Coolant is poured into an engine's radiator through this neck, which stands on the 3 mm brass top of the upper tank, in a 57.2 mm hole. It takes a bought screw cap, M57 × 2 with an 8 mm deep skirt, whose 41 mm valve must close on a seat 25 mm below the neck's rim and holds 0.7 bar. Coolant that passes the valve leaves through an 8 mm copper pipe, which enters from one side with its middle 18 mm above the tank. Water with glycol reaches about 100 °C. Plan for 300 a year.

The cap fixes the inside. Below the rim the bore is 44 mm, which clears the 41 mm valve. At 25 mm depth it steps to a 34 mm throat, and the step is the seat. At 0.7 bar the valve is lifted by 0.07 × π × 17² = 64 N.

The neck stands 35 mm above the tank, so the seat lies 10 mm up. The 8.1 mm cross hole for the pipe then starts about 4 mm above the seat, on the side without pressure.

Outside, the M57 × 2 thread is 8 mm long. Below it the neck narrows to 52 mm, so the threading tool runs out freely. A flange of 65 × 3 mm rests on the tank, and a 5 mm spigot centres the neck in its hole for silver brazing.

Free-cutting brass suits both the turning and the brazing. From hollow bar, the whole profile is turned in one chucking, and only the cross hole is drilled afterwards.

CAD program (CadQuery, mm):

```python
"""Filler neck."""

import cadquery as cq

NECK_SET = 5
FILLER_D = 57
FILLER_H = 35
FILLER_BORE = 44
FILLER_FLANGE = (65, 3)
FILLER_WAIST = 52
FILLER_THREAD_L = 8
FILLER_THROAT, FILLER_SEAT = 34, 25  # the cap's valve shuts on a seat this far down
OVERFLOW_D = 8
OVERFLOW_RISE = 18

FILLER_INSIDE = [
    (FILLER_THROAT / 2, -NECK_SET),
    (FILLER_THROAT / 2, FILLER_H - FILLER_SEAT),
    (FILLER_BORE / 2, FILLER_H - FILLER_SEAT),
    (FILLER_BORE / 2, FILLER_H),
]

r, flange, waist, land = FILLER_D / 2, FILLER_FLANGE[0] / 2, FILLER_WAIST / 2, FILLER_H - FILLER_THREAD_L
outside = [
    (r, -NECK_SET),
    (r, 0),
    (flange, 0),
    (flange, FILLER_FLANGE[1]),
    (waist, FILLER_FLANGE[1]),
    (waist, land),
    (r, land),
    (r, FILLER_H - 1.5),
    (r - 1.5, FILLER_H),
]
neck = (
    cq.Workplane("XZ")
    .polyline(outside + FILLER_INSIDE[::-1])
    .close()
    .revolve(360, (0, 0, 0), (0, 1, 0))
)

overflow = (
    cq.Workplane("YZ")
    .center(0, OVERFLOW_RISE)
    .circle((OVERFLOW_D + 0.1) / 2)
    .extrude(FILLER_D)
)

result = neck.cut(overflow)
```
